- The fixed housing round a painting robot's last joint. It carries the bearing of the tool flange.
- Datum: the previous joint's axis, with distances along the tool's axis.
- Wrist head: face at 38 mm, six M3 threads on a 59 circle.
- Reducer ring: 50 mm outside, centred in the head, standing out to 41. Six M3 screws on a 44 circle come through it to 45.5.
- The reducer's turning cup, 35.5 mm across, reaches to 58.2.
- Crossed roller bearing 25 × 41 × 8, from 61.5 to 69.5. Then a lip seal 40 × 47 × 4, on a flange rim that starts at 71.
- Zero position: the flange's rim has a 3 mm gauge hole at 78 mm, on the program's -Y side. The housing needs one in line with it, for the gauge's other pin.
- When folded back, anything beyond 67 mm must stay within 26.4 mm of the tool's axis, to pass the forearm.
- Loads: 23 N·m peak torque; a 10 kg gun centred at 181 mm.
- Overspray; 300 a year.

The forearm allows a radius of 26.4 mm and the seal takes 23.5, so the wall between is thin whatever I do. I set the neck at 50 mm, which leaves 1.5 mm round the seal and 1.4 mm to the forearm. Steel makes such a wall sound: C45, turned. The piece weighs about 0.35 kg, some 0.2 more than in aluminium.

- A recess, 50 mm wide and 3 deep, fits over the reducer ring, which so centres the nose on the head.
- The flange is 68 mm wide and 12 thick. Six sunk M3 screws at about 2.2 kN hold 6 × 2.2 × 0.15 × 29.5 ≈ 58 N·m, against 23.
- Six blind threads, 6 mm deep, take the screws from behind.
- The 37 mm bore clears the cup by 0.75 mm all round.
- The bearing seat, 41.03 for retaining compound, has a shoulder and a snap-ring groove.

The model, in build123d:

```python
"""Nose."""

import math
from typing import NamedTuple
from build123d import *

J2_X, J2_Z = 230, 440
ARM_L = 875  # J2 to J3
FORE_RISE, FORE_L = 155, 915  # J3 to the forearm's axis, and along it to J5
WRIST_OFFSET = 95
WRIST_ROLL, WRIST_BEND = 134, -6
FLOOR = Location()
SHOULDER = Pos(J2_X, 0, J2_Z)
ELBOW = SHOULDER * Pos(0, 0, ARM_L)
FORE = ELBOW * Pos(0, 0, FORE_RISE)
ROLLED = FORE * Rot(WRIST_ROLL, 0, 0)
WRIST = ROLLED * Pos(FORE_L, 0, 0)  # z is J5
HEAD = WRIST * Rot(0, 0, WRIST_BEND)
NOSE = HEAD * Pos(0, 0, WRIST_OFFSET)  # x is J6
TO_X = Rot(0, 90, 0)
FRONT = (1, 0, 0)
REAR = (-1, 0, 0)
PITCH = {3: 0.5, 4: 0.7, 5: 0.8, 6: 1, 8: 1.25, 10: 1.5, 12: 1.75}
TAP_DRILL = {3: 2.5, 4: 3.3, 5: 4.2, 6: 5, 8: 6.8, 10: 8.5, 12: 10.2}
CLEARANCE = {3: 3.4, 4: 4.5, 5: 5.5, 6: 6.6, 8: 9, 10: 11, 12: 13.5}
SINK_D = {3: 6, 4: 7.5, 5: 9.5, 6: 11, 8: 14, 10: 18, 12: 20}
DRILL_POINT, JIG_POINT, PLUG_PITCH, GLAND_PITCH = 140, 118, 1, 1.5
RING_LEAD = (0.75, 1.3)  # width and depth of the 30 degree lead-in that an O-ring enters over
ZERO_HOLE, SMALL_ZERO_HOLE = (5, 5), (3, 3)  # each axis has a reamed hole on both sides of its gap; a two-pin gauge drops into them at the mastering position
BOND = 0.03  # play of a bearing ring that is set in retaining compound
CUT = Mode.SUBTRACT


def polar(r, angle, centre=(0, 0)):
    return centre[0] + r * math.cos(math.radians(angle)), centre[1] + r * math.sin(math.radians(angle))


def circle_of(pcd, count, start=0, centre=(0, 0)):
    return [polar(pcd / 2, start + 360 * k / count, centre) for k in range(count)]


def spot(axis, h, u, v):
    return Vector({"x": (h, u, v), "y": (u, h, v), "z": (u, v, h)}[axis])


def on(axis, h, spots):
    return [spot(axis, h, *s[:2]) for s in spots]


def chamfered(profile):
    """A turned profile of (diameter, height) or (diameter, height, chamfer), as plain (radius, height) points."""
    points, out = [Vector(p[0] / 2, p[1]) for p in profile], []
    for k, p in enumerate(profile):
        ends = [points[k] + (points[j % len(points)] - points[k]).normalized() * p[2] for j in (k - 1, k + 1)] if len(p) > 2 else [points[k]]
        out += [(e.X, e.Y) for e in ends]
    return out


def half(profile, place=FLOOR):
    """A turned profile as a face to revolve, with its axis: the z of place."""
    face = Face(Wire.make_polygon([(r, 0, h) for r, h in chamfered(profile)]))
    return dict(profiles=face.moved(place), axis=Axis.Z.located(place))


def xyz(vector):
    return [round(v, 3) for v in vector]


class Holes(NamedTuple):
    """Like holes, from points on a face whose normal is out. kind: through, drilled (blind), tapped (blind), tapped through, reamed (blind), reamed to the end or reamed through."""

    points: list
    out: Vector
    d: float
    depth: float
    kind: str = "through"
    sink: tuple = ()  # counterbore or spot face: diameter, and how far above the points it starts
    fine: float = 0  # pitch, if it isn't the coarse one

    @property
    def pitch(self):
        return self.fine or PITCH[self.d]

    @property
    def drilled(self):
        """Depth of the drill's full diameter."""
        return self.depth + (2.5 * PITCH[self.d] if self.kind == "tapped" else {"reamed": 1, "reamed to the end": 0.1}.get(self.kind, 0))

    def profile(self):
        bore = TAP_DRILL[self.d] if self.kind == "tapped" else self.d - 0.2 if self.drilled > self.depth else self.d
        top = [(0, self.sink[1]), (self.sink[0], self.sink[1]), (self.sink[0], 0)] if self.sink else [(0, 0)]
        point = bore / 2 / math.tan(math.radians((JIG_POINT if self.kind == "reamed to the end" else DRILL_POINT) / 2))
        foot = [(bore, -self.depth), (bore, -self.drilled), (0, -self.drilled - point)] if bore != self.d else [(0, -self.depth - point * (self.kind == "drilled"))]
        return top + [(self.d, 0), (self.d, -self.depth)] + foot

    def places(self):
        return [Plane(p, z_dir=self.out).location for p in self.points]

    def threads(self):
        return [{"male": False, "d": self.d, "pitch": self.pitch, "from": xyz(p), "to": xyz(p - self.out * self.depth)} for p in self.points]


class Bolts(NamedTuple):
    """Screws of one joint: where their heads bear in a frame, which way the heads look, and the thickness that they clamp."""

    frame: Location
    points: list
    out: tuple
    d: int
    length: float
    grip: float
    head: str = "ISO4762"

    def seen_from(self, place, down=0):
        move = place.inverse() * self.frame
        return [(move * Pos(p - Vector(self.out) * down)).position for p in self.points], (move * Pos(self.out)).position - move.position

    def clear(self, place, sink=0):
        return Holes(*self.seen_from(place), CLEARANCE[self.d], self.grip, "through", (SINK_D[self.d], sink) if sink else ())

    def tapped(self, place, through=0, sink=()):
        depth = through or math.ceil(self.length - self.grip + 1.5 * PITCH[self.d])
        return Holes(*self.seen_from(place, self.grip), self.d, depth, "tapped through" if through else "tapped", sink, {"plug": PLUG_PITCH, "gland": GLAND_PITCH}.get(self.head, 0))

    @property
    def size(self):
        return self.head, self.d, self.length

    def places(self):
        return [self.frame * Plane(p, z_dir=self.out).location for p in self.points]


class Bore(NamedTuple):
    """A stepped bore along -z of place: it starts at mouth; each step is (diameter, height of its floor)."""

    place: Location
    mouth: float
    steps: list
    lead: float = 0.5  # chamfer at the mouth
    sealed: float = 0  # diameter of the step that an O-ring enters

    def profile(self):
        points, top = [(0, self.mouth)], self.mouth
        for d, floor in self.steps:
            wide, deep = RING_LEAD if d == self.sealed else (self.lead, self.lead) if top == self.mouth else (0, 0)
            points += [(d + 2 * wide, top)] * bool(wide) + [(d, top - deep), (d, floor)]
            top = floor
        return points + [(0, top)]


def zero_hole(place, r, angle, h, size=ZERO_HOLE):
    """A mastering hole in a rim of radius r about the z of place."""
    mouth = Plane(place * Rot(0, 0, angle) * Pos(r, 0, h))
    return Holes([mouth.origin], mouth.x_dir, *size, "reamed to the end")


def cutters(*features):
    """The solids that holes and bores take away."""
    solids = []
    for feature in features:
        face = half(feature.profile())["profiles"]
        solid = Solid.revolve(face, 360, Axis.Z)
        solids += [solid.moved(place) for place in ([feature.place] if isinstance(feature, Bore) else feature.places())]
    return solids


def turned(profile, *holes):
    with BuildPart() as piece:
        revolve(**half(profile))
        if holes:
            add(cutters(*holes), mode=CUT)
    return piece.part


def ring_seat(bearing):
    return bearing[1] + BOND


class CupSet(NamedTuple):
    """Strain-wave cup set, at its heights along the joint's axis, with the cup's floor up."""

    spline_d: float
    spline_z: tuple
    spline_pcd: float
    cup_d: float
    floor: float
    boss: tuple  # diameter and thickness
    bore: float
    pcd: float
    ratio: int


HEAD_NOSE_D, HEAD_NOSE_X, SPLINE_D, SPLINE_X, SPLINE_W = 68, 38, 50, 35, 6
NOSE_BOLTS = Bolts(NOSE, on("x", HEAD_NOSE_X + 8.5, circle_of(59, 6)), FRONT, 3, 14, 8.5)
ON_J6 = NOSE * TO_X
CUP_FLOOR = 58.2
CUP_BOSS = (23, 3)
CUP_BORE = 11
CUP_PCD = 17
SPLINE_END = SPLINE_X + SPLINE_W
J6_SET = CupSet(SPLINE_D, (SPLINE_X, SPLINE_END), 44, 35.5, CUP_FLOOR, CUP_BOSS, CUP_BORE, CUP_PCD, 80)  # size 14
CARRIER_X = 25.5
CARRIER_BOLTS = Bolts(NOSE, on("x", CARRIER_X, circle_of(J6_SET.spline_pcd, 6, 30)), REAR, 3, 20, SPLINE_END - CARRIER_X)
NOSE_STEP, NOSE_END, NOSE_D, J6_BEARING, J6_BEARING_X, SNAP_RING = 50, 75.5, 50, (25, 41, 8), 61.5, (39, 42.5, 0.9)
J6_SEAL = (40, 47, 4)  # it runs on the flange's rim
J6_SEAL_X = NOSE_END - J6_SEAL[2]
J6_BEARING_END = J6_BEARING_X + J6_BEARING[2]
NOSE_PROFILE = [(37, SPLINE_END), (SPLINE_D, SPLINE_END), (SPLINE_D, HEAD_NOSE_X, 0.3), (HEAD_NOSE_D, HEAD_NOSE_X), (HEAD_NOSE_D, NOSE_STEP, 1), (NOSE_D, NOSE_STEP), (NOSE_D, NOSE_END, 0.4), (J6_SEAL[1], NOSE_END, 0.3),
                (J6_SEAL[1], J6_SEAL_X), (ring_seat(J6_BEARING), J6_SEAL_X, 0.3),
                (ring_seat(J6_BEARING), J6_BEARING_END + 1), (SNAP_RING[1], J6_BEARING_END + 1), (SNAP_RING[1], J6_BEARING_END), (ring_seat(J6_BEARING), J6_BEARING_END), (ring_seat(J6_BEARING), J6_BEARING_X), (37, J6_BEARING_X)]
NOSE_HOLES = [NOSE_BOLTS.clear(ON_J6, NOSE_STEP - HEAD_NOSE_X - NOSE_BOLTS.grip), CARRIER_BOLTS.tapped(ON_J6), zero_hole(FLOOR, NOSE_D / 2, -90, NOSE_STEP + 7, SMALL_ZERO_HOLE)]

result = turned(NOSE_PROFILE, *NOSE_HOLES)
```
